This shaft joins an 80 W motor to the two cranks of a diaphragm pump. Positions run from the front face of the main bearing.

- Behind: main bearing 15 × 11 mm at 0; rotor, bore 18 mm, from 30.5 to 74.5; tail bearing 10 × 9 mm from 88; fan from 105 to 115, with a flat 4 mm from the axis, held by a 10 mm circlip.
- In front: a row of loose rings and two eccentrics, bores 12 to 12.1 mm, ending at 112.15; then a bearing 10 × 9 mm, a 1.6 mm washer and an M8 nut 4 mm high, which must clamp the whole row.
- Two 4 × 4 × 20 mm keys, centred at 23.5 and 100.5 in front, on opposite sides.
- Loads: 1.5 Nm, and up to 180 N sideways at 31.1 and 92.9 in front.
- 3,000 a year, for at least 12,000 hours at 1,425 rpm.

Everything slides on from one end or the other, so the diameters fall both ways from a 21 mm collar. The main bearing stops against its front, the rotor against its back. I turn the shaft from C45 on centres and grind the seats, which keeps rotor and bearings in line.

The bearing seats are 0.01 mm over nominal and the rotor seat 0.04 mm, for press fits. The 12 mm length is 0.03 mm under, so the eccentrics slide on. Each front step ends 0.5 mm inside its ring; otherwise the nut would tighten against the shaft and leave the row loose.

With both side loads acting together, the main bearing carries about 161 N, 36.6 mm from the nearer crank: 5,900 Nmm. The keyed section has about 131 mm³ of section modulus, so it bends at 45 MPa, modest for C45 even with the keyway's notch. A relief behind the M8 thread lets the tool run out.

The part in build123d (millimetres):

```python
"""Shaft. z runs toward the fan from midway between the two cranks; the main bearing's front face is at z = 62."""

from math import cos, radians, sin
from build123d import *

PRESS, SEAT_FIT, SLIP = 0.04, 0.01, 0.03  # on the diameter; SEAT_FIT: ground seats under the bearings' inner rings
CASE_Y = 66
HEAD_Y = 30.9  # middle of each crank
ROD_BEARING, MAIN_BEARING, END_BEARING = (20, 23.8, 32, 7), (15, 21.4, 35, 11), (10, 16.4, 30, 9)  # ISO 15: bore, race, outside, width
SPACER_T, END_SPACER_T, THRUST_T = 0.5, 4, 1.5
CRANK_D = 12
SHOULDER_D = 21
ROTOR_BORE = 18
FAN_FLAT = 4
JOURNAL_L = 2 * ROD_BEARING[3] + SPACER_T + END_SPACER_T
JOURNAL_FROM = -ROD_BEARING[3] - SPACER_T / 2
JOURNAL_TO = JOURNAL_FROM + JOURNAL_L
WEIGHT_T = 6.5
CRANK_Y = HEAD_Y + JOURNAL_TO + WEIGHT_T  # the weights' outer faces
KEY_W = 4
KEY_L = 20
KEY_Y = 38.5
KEY_FLOOR = 3.5
FRONT_BEARING_Y = -CRANK_Y - THRUST_T
TIP_Y, TIP_D, TIP_L, RELIEF_D, RELIEF_L = FRONT_BEARING_Y - END_BEARING[3], 8, 6.2, 6.3, 2  # the thread for the crank nut
SHORT_OF = 0.5  # each step of the shaft ends inside its ring, so that the nut clamps them all
FLANGE_T = 13
SHELL_L = 71
SHELL_Y = CASE_Y + FLANGE_T
SHIELD_Y = SHELL_Y + SHELL_L
MAIN_FLOOR = -4
FAN_Y = SHIELD_Y + 17
FAN_L = 10
CLIP_Y, CLIP_D, CLIP_W, TAIL_Y = FAN_Y + FAN_L + 0.1, 9.6, 1.1, FAN_Y + FAN_L + 3  # DIN 471 groove
STACK_L = 44
STACK_Y = SHELL_Y + (SHELL_L - STACK_L) / 2
MAIN_Y = CASE_Y + MAIN_FLOOR
STEPS = [(END_BEARING[0] + SEAT_FIT, TIP_Y + SHORT_OF), (CRANK_D - SLIP, FRONT_BEARING_Y + SHORT_OF), (MAIN_BEARING[0] + SEAT_FIT, MAIN_Y + SHORT_OF),
         (SHOULDER_D, MAIN_Y + MAIN_BEARING[3]), (ROTOR_BORE + PRESS, STACK_Y), (ROTOR_BORE - 1.4, STACK_Y + STACK_L), (END_BEARING[0] + SEAT_FIT, SHIELD_Y)]
SHAFT = [(d, start, end) for (d, start), (_, end) in zip(STEPS, [*STEPS[1:], (0, TAIL_Y)])]
UP = (Align.CENTER, Align.CENTER, Align.MIN)
CUT = Mode.SUBTRACT


def polar(r, angle):
    return r * cos(radians(angle)), r * sin(radians(angle))


def radial(angle, r, z):
    """The plane that faces outward at an angle about z."""
    return Plane(origin=(*polar(r, angle), z), x_dir=(0, 0, 1), z_dir=(*polar(1, angle), 0))


def outline(points, mode=Mode.ADD):
    """A polygon in the open sketch; a third number rounds that corner."""
    with BuildSketch() as s:
        with BuildLine():
            Polyline([p[:2] for p in points], close=True)
        make_face()
        for p in points:
            if len(p) > 2 and p[2]:
                fillet(s.vertices().sort_by_distance((*p[:2], 0))[0], p[2])
    face = s.face()
    add(face if face.normal_at().Z > 0 else -face, mode=mode)


def turned(points, mode=Mode.ADD):
    """An (r, z) outline, revolved about z in the open part."""
    with BuildSketch(Plane.XZ) as s:
        outline(points)
    revolve(s.sketch, Axis.Z, mode=mode)


def ring(bore, outside, thick):
    with BuildPart() as p:
        Cylinder(outside / 2, thick, align=UP)
        Hole(bore / 2)
    return p.part


seat, tip = SHAFT[0][1], TIP_Y - TIP_L
with BuildPart() as p:
    for d, start, end in SHAFT:
        with Locations((0, 0, start)):
            Cylinder(d / 2, end - start, align=UP)
    chamfer([f.outer_wire().edge() for f in p.faces().filter_by(GeomType.PLANE)], 0.5)
    turned([(0, seat), (RELIEF_D / 2, seat), (RELIEF_D / 2, seat - RELIEF_L), (TIP_D / 2, seat - RELIEF_L), (TIP_D / 2, tip + 0.6), (TIP_D / 2 - 0.8, tip), (0, tip)])
    with BuildSketch(radial(90, KEY_FLOOR, -KEY_Y), radial(270, KEY_FLOOR, KEY_Y)):
        SlotOverall(KEY_L, KEY_W)
    extrude(amount=KEY_W, mode=CUT)
    with Locations((0, FAN_FLAT, FAN_Y)):
        Box(CRANK_D, 2, TAIL_Y - FAN_Y, align=(Align.CENTER, Align.MIN, Align.MIN), mode=CUT)
    with Locations((0, 0, CLIP_Y)):
        add(ring(CLIP_D, CRANK_D, CLIP_W), mode=CUT)

result = p.part
```
